This part closes the magnetic circuit round the moving coil of a laboratory balance and carries the magnet. It stands on an aluminium shelf 6 mm thick, centred by a 5.97 mm brass sleeve, and M3 x 10 screws come up through the shelf 10.5 mm to either side of the axis. On it are stacked a samarium cobalt ring, 17 mm across with a 6.2 mm bore and 4 mm high, and a steel pole plate, 18 mm across and 4 mm high; the coil, 24 mm across, hangs round them from 7.5 to 13 mm above the shelf, moves 0.32 mm up and down and must never touch. There is free room to 19 mm from the axis, the air is indoor air at 10 to 35 °C, and 2,500 are needed a year.

The flux leaves the pole plate, crosses the coil and has to return to the underside of the magnet with little loss. A cup of soft steel does that. It is round throughout, so I turn it from free-cutting bar and nickel plate it against rust.

The magnet's face is 197 mm². The 3 mm wall, 31 mm outside and 25 mm inside, offers 264 mm². The 4 mm floor offers 2π x 8.5 x 4 = 214 mm² at the magnet's rim. So the steel is nowhere more densely filled than the magnet.

The floor also sets the height: it puts the pole plate at 8 to 12 mm, inside the coil's length throughout its travel. The 25 mm bore leaves the coil 0.5 mm all round.

The two M3 threads go through the floor, where the screws fill all 4 mm and end flush. They clear the magnet by 0.5 mm. A 6 mm bore fits the sleeve.

CAD program (build123d, mm):

```python
"""Magnet pot."""

from build123d import *

ON_BASE = (Align.CENTER, Align.CENTER, Align.MIN)
POT_D = 31
POT_BORE = 25
POT_FLOOR = 4
MAGNET_H = 4
POLE_H = 4
POT_H, POT_SCREWS = POT_FLOOR + MAGNET_H + POLE_H, (-10.5, 10.5)
CORE_D = 6


def rounded(points):
    """A face from corners (x, y) or (x, y, radius)."""
    with BuildSketch() as sketch:
        with BuildLine():
            Polyline([p[:2] for p in points], close=True)
        make_face()
        for x, y, radius in (p for p in points if len(p) > 2):
            fillet(sketch.vertices().sort_by_distance((x, y, 0))[0], radius)
    return sketch.sketch


def turned(profile):
    """A round piece about z from its (radius, z) profile."""
    with BuildPart() as piece:
        with BuildSketch(Plane.XZ):
            add(rounded(profile))
        revolve(axis=Axis.Z)
    return piece.part


r, inner, core = POT_D / 2, POT_BORE / 2, CORE_D / 2
with BuildPart() as pot:
    add(turned([(core, 0), (r, 0), (r, POT_H), (inner, POT_H), (inner, POT_FLOOR), (core, POT_FLOOR)]))
    with Locations([(x, 0) for x in POT_SCREWS]):
        Cylinder(1.5, POT_FLOOR, align=ON_BASE, mode=Mode.SUBTRACT)

result = pot.part
```
